The shank is the backbone of an air-driven knife tool. It sits in a cutter's hollow shaft and carries the motor above and the blade guide below. Heights in mm from the tool's lower end; 400 a year.

- Cutter shaft: 25 H7 bore, top face at 131. A 3 mm pin at 117, left, stands 1.5 proud.
- Nut: M30x1 thread up to 132; its lip (bore 23) presses down at 134.
- Motor base: seats at 137.3, 19 bore for 3 mm, then M18x1 to 150.
- Cylinder tail: 11.97 diameter, down to 146.5.
- Nose: 17 bore up to 32, M2 screw at 25, rear.
- Guide bush: 12.97 diameter, 23 to 62, flange against 23; 2.5 mm key pin at 25.5, left, reaching radius 8.3.
- Barcode film: 7 wide, 0.2 thick, centred at 44.5, must not touch the shaft.
- A 10.97 mm blade holder passes through from above.
- Load: 200 N sideways, 20 below the lower end.

The shank must hold the shaft fit, the motor and the guide on one axis, so it is one turned piece of stainless 303.

Two lands ground to 24.987 mm, 34.5 to 53 and 94.5 to 131, fit the 25 H7 bore. Between them a 21 mm waist saves grinding and weight. A 28.5 mm collar, 3 mm high, rests on the shaft's face and still passes inside the nut's thread.

The bush seat is 13 mm, 40 deep; above it an 11.2 mm bore lets the holder through. The keyway and the pin hole are cut in one set-up, because together they set the blade's angle.

The weakest place in bending is the nose spigot's root, 16.97 outside and 13 inside: 200 N × 52 mm / 314 mm³ = 33 MPa.

The film's recess is 24.3 mm in diameter and 8 wide, which leaves the film 0.14 mm below the land.

CAD program (FreeCAD, mm):

```python
"""Shank."""

import FreeCAD as App
import Part
from FreeCAD import Vector
from math import copysign, radians, tan


class Thread:
    def __init__(self, d, pitch):
        self.d, self.pitch = d, pitch


class Groove:
    def __init__(self, mouth_d, root_d, z0, z1):
        self.mouth_d, self.root_d, self.z0, self.z1 = mouth_d, root_d, z0, z1


class Drilling:
    def __init__(self, at, along, d, depth, thread=None, thread_depth=0):
        self.at, self.along, self.d, self.depth = at, along, d, depth
        self.thread, self.thread_depth = thread, thread_depth


UP = Vector(0, 0, 1)
RIGHT = Vector(1, 0, 0)
FRONT = Vector(0, -1, 0)
M2 = Thread(2, 0.4)
M18 = Thread(18, 1)
DRILL_POINT = 0.5 / tan(radians(59))  # length of a drill's point, in diameters
EDGE, LEAD_IN, THREAD_START = 0.3, 0.5, 0.7
RELIEF_W, RELIEF_UNDER = 2, 1.6  # thread relief: its width, and its diameter under the thread's
SLIP = 0.03
PRESS = 0.02
NECK_D = 20
NOSE_L = 32
SPIGOT_D = 17
NOSE_SCREW_Z = 25
LAND_D, WAIST_D = 25 - 0.013, 21  # two lands of 25 g6 (ISO 286: -0.007 to -0.020) centre the tool in the module's shaft
LOWER_LAND, WAIST, UPPER_LAND = (34.5, 53), (55, 91), (94.5, 131)
BAND_RECESS = Groove(LAND_D, 24.3, 40.5, 48.5)
PIN_D, PIN_L, PIN_PROUD, PIN_Z = 3, 6, 1.5, 117
SHANK_END, SHANK_TOP, SHANK_BORE = 23, 149.5, 11.2
SEAT_D, SEAT_L = 13, 40  # takes the guide bush
COLLAR_D, COLLAR_TOP, JOURNAL_D, BASE_Z = 28.5, 134, 22.9, 137.3  # under the nut
PILOT_D, PILOT_L, TAIL_D, TAIL_L = 19, 2.5, 12, 3.5
SHANK_RELIEF = Groove(M18.d, M18.d - RELIEF_UNDER, BASE_Z + PILOT_L, BASE_Z + PILOT_L + RELIEF_W)
PIN_HOLE = Drilling((-LAND_D / 2, 0, PIN_Z), RIGHT, PIN_D - PRESS, PIN_L - PIN_PROUD)
PIN_PILOT = Drilling(PIN_HOLE.at, PIN_HOLE.along, PIN_D - 0.2, PIN_HOLE.depth + 0.5)
NOSE_SCREW_THREAD = Drilling((0, SPIGOT_D / 2, NOSE_SCREW_Z), FRONT, 1.6, 4, M2, 3.5)
SEAT_PILOT = Drilling((0, 0, SHANK_END), UP, SEAT_D - 0.2, SEAT_L + 1)
KEY_PIN_D = 2.5
KEY_PIN_Z = 25.5
KEYWAY_W, KEYWAY_END = KEY_PIN_D + SLIP, KEY_PIN_Z + 0.5
SHANK_LOWER = [
    (SPIGOT_D - SLIP, SHANK_END, EDGE), (SPIGOT_D - SLIP, NOSE_L), (NECK_D, NOSE_L),
    *[(LAND_D, z) for z in LOWER_LAND], *[(WAIST_D, z) for z in WAIST], *[(LAND_D, z) for z in UPPER_LAND],
    (COLLAR_D, UPPER_LAND[1], EDGE)]
SHANK_UPPER = [
    (COLLAR_D, COLLAR_TOP, EDGE), (JOURNAL_D, COLLAR_TOP), (JOURNAL_D, BASE_Z, EDGE), (PILOT_D - SLIP, BASE_Z),
    (PILOT_D - SLIP, SHANK_RELIEF.z0 - LEAD_IN), (M18.d, SHANK_RELIEF.z0), (M18.d, SHANK_TOP, THREAD_START)]
SHANK_BUSH_SEAT = [(SEAT_D, SHANK_END, EDGE), (SEAT_D, SHANK_END + SEAT_L), (SHANK_BORE, SHANK_END + SEAT_L), (SHANK_BORE, SHANK_TOP - TAIL_L)]
SHANK_TAIL_SEAT = [(TAIL_D, SHANK_TOP - TAIL_L), (TAIL_D, SHANK_TOP, EDGE)]


def chamfered(rows, inside=False):
    """A contour's points (diameter, z), with its chamfers drawn out."""
    face = 1 if inside else -1
    path = [(rows[0][0] + face, rows[0][1]), *rows, (rows[-1][0] + face, rows[-1][1])]
    points = []
    for before, (d, z, *edge), after in zip(path, path[1:], path[2:]):
        if not edge:
            points.append((d, z))
            continue
        for other in (before, after):
            if abs(other[1] - z) < 1e-6:
                points.append((d + copysign(2 * edge[0], other[0] - d), z))
            else:
                points.append((d, z + copysign(edge[0], other[1] - z)))
    return points


def turned(points):
    """The solid that a closed profile of points (radius, z) sweeps around the Z axis."""
    corners = [Vector(r, 0, z) for r, z in points]
    profile = Part.Face(Part.makePolygon(corners + corners[:1]))
    return profile.revolve(Vector(0, 0, 0), UP, 360)


def half_section(outside, inside):
    """The profile of a turned piece, between its outside and its bore."""
    return [(d / 2, z) for d, z in chamfered(outside) + chamfered(inside, True)[::-1]]


def groove_rings(*grooves):
    rings = []
    for groove in grooves:
        r0, r1 = sorted((groove.mouth_d / 2, groove.root_d / 2))
        rings.append(turned([(r0, groove.z0), (r1, groove.z0), (r1, groove.z1), (r0, groove.z1)]))
    return rings


def drilled(*holes):
    """The room that each hole takes, with its thread and the drill's point."""
    rooms = []
    for hole in holes:
        wall = [(hole.d / 2, 0)]
        if hole.thread:
            wall = [(hole.thread.d / 2, 0), (hole.thread.d / 2, hole.thread_depth), (hole.d / 2, hole.thread_depth)]
        room = turned([(0, 0), *wall, (hole.d / 2, hole.depth), (0, hole.depth + DRILL_POINT * hole.d)])
        room.Placement = App.Placement(Vector(*hole.at), App.Rotation(UP, hole.along))
        rooms.append(room)
    return rooms


def keyway():
    """A round-ended slot through the -X wall, open at the shank's end."""
    r = KEYWAY_W / 2
    bottom = 2 * SHANK_END - KEYWAY_END
    left, right = Vector(0, -r, KEYWAY_END), Vector(0, r, KEYWAY_END)
    low_left, low_right = Vector(0, -r, bottom), Vector(0, r, bottom)
    outline = Part.Wire([
        Part.LineSegment(low_left, left).toShape(),
        Part.Arc(left, Vector(0, 0, KEYWAY_END + r), right).toShape(),
        Part.LineSegment(right, low_right).toShape(),
        Part.LineSegment(low_right, low_left).toShape()])
    return Part.Face(outline).extrude(Vector(-SPIGOT_D, 0, 0))


shank = turned(half_section(SHANK_LOWER + SHANK_UPPER, SHANK_BUSH_SEAT + SHANK_TAIL_SEAT))
for tool in groove_rings(BAND_RECESS, SHANK_RELIEF):
    shank = shank.cut(tool)
for tool in drilled(SEAT_PILOT, PIN_PILOT, PIN_HOLE):
    shank = shank.cut(tool)
for tool in drilled(NOSE_SCREW_THREAD):
    shank = shank.cut(tool)
shank = shank.cut(keyway())

result = shank.removeSplitter()
Part.show(result)
```
